A 34 kg benchtop instrument stands on four feet. Staff move it on the bench by lifting its front and sliding it on the two rear feet, which are the subject here.
- Each foot sits under a 2 mm steel floor whose underside is 9 mm above the bench.
- An M5 x 16 button-head screw (head 9.5 mm across, 2.75 mm high) passes up through foot and floor into a post. It needs 10 mm of thread there, and its head must not touch the bench.
- From the screw's axis, a hand recess begins 9 mm to the front. The instrument's back is 24 mm behind and its side 32 mm away.
- Load: a quarter of the weight, 34 x 9.81 / 4 = 83 N.
- The same foot fits left and right.
- It meets 70% ethanol when the bench is wiped.
- 400 a year.

A foot that stands firm when level and slides when tipped needs two faces. The flat one is 32 x 10 mm. Behind it a ramp rises 7 mm over 21 mm, about 18 degrees, so a tipped instrument slides on a blunt edge, then on the ramp.

The top is 40 x 32 mm. It starts 9 mm in front of the screw, where the hand recess begins, and ends 23 mm behind it, just inside the instrument's back.

An 11 mm counterbore, 5 mm deep, takes the screw's head and leaves it 2.25 mm above the bench. The 4 mm of material over it gives 16 - 4 - 2 = 10 mm of thread in the post. The counterbore cuts into the flat face, but about 250 mm² remain: 83 / 250 = 0.33 MPa.

Polyurethane cast in a low-pressure mould suits 400 pieces a year and gives the wedge in one step. It is black right through, so there is no paint to rub off.

The model, in build123d:

```python
"""Rear foot. A wedge, on whose ramp the instrument slides when its front is lifted."""

from build123d import *

FOOT_H = 9
FOOT_WEB = 4
CLEAR = {3: 3.4, 4: 4.5, 5: 5.5, 6: 6.6, 8: 8.4}
WAYS = {"+z": (0, 0, 0), "-z": (180, 0, 0), "+x": (0, 90, 0), "-x": (0, -90, 0), "+y": (-90, 0, 0), "-y": (90, 0, 0)}


def at(x, y, z, way="+z", turn=0):
    """A place whose z axis points that way."""
    return Location((x, y, z), WAYS[way]) * Rot(0, 0, turn)


def rods(places, d, length):
    """Cylinders that run in from each place, against its z axis."""
    return [place * Solid.make_cylinder(d / 2, length, Plane.XY.offset(-length)) for place in places]


def cut(*tools):
    for tool in tools:
        add(tool, mode=Mode.SUBTRACT)


with BuildPart() as foot:
    with BuildSketch(), Locations((0, -3)):
        Rectangle(32, 10)
    with BuildSketch(Plane.XY.offset(FOOT_H - 2)) as top, Locations((0, 7)):
        Rectangle(40, 32)
    loft()
    extrude(top.sketch, amount=2)
    cut(rods([at(0, 0, 0, "-z")], 11, FOOT_H - FOOT_WEB), rods([at(0, 0, FOOT_H)], CLEAR[5], FOOT_H))

result = foot.part
```
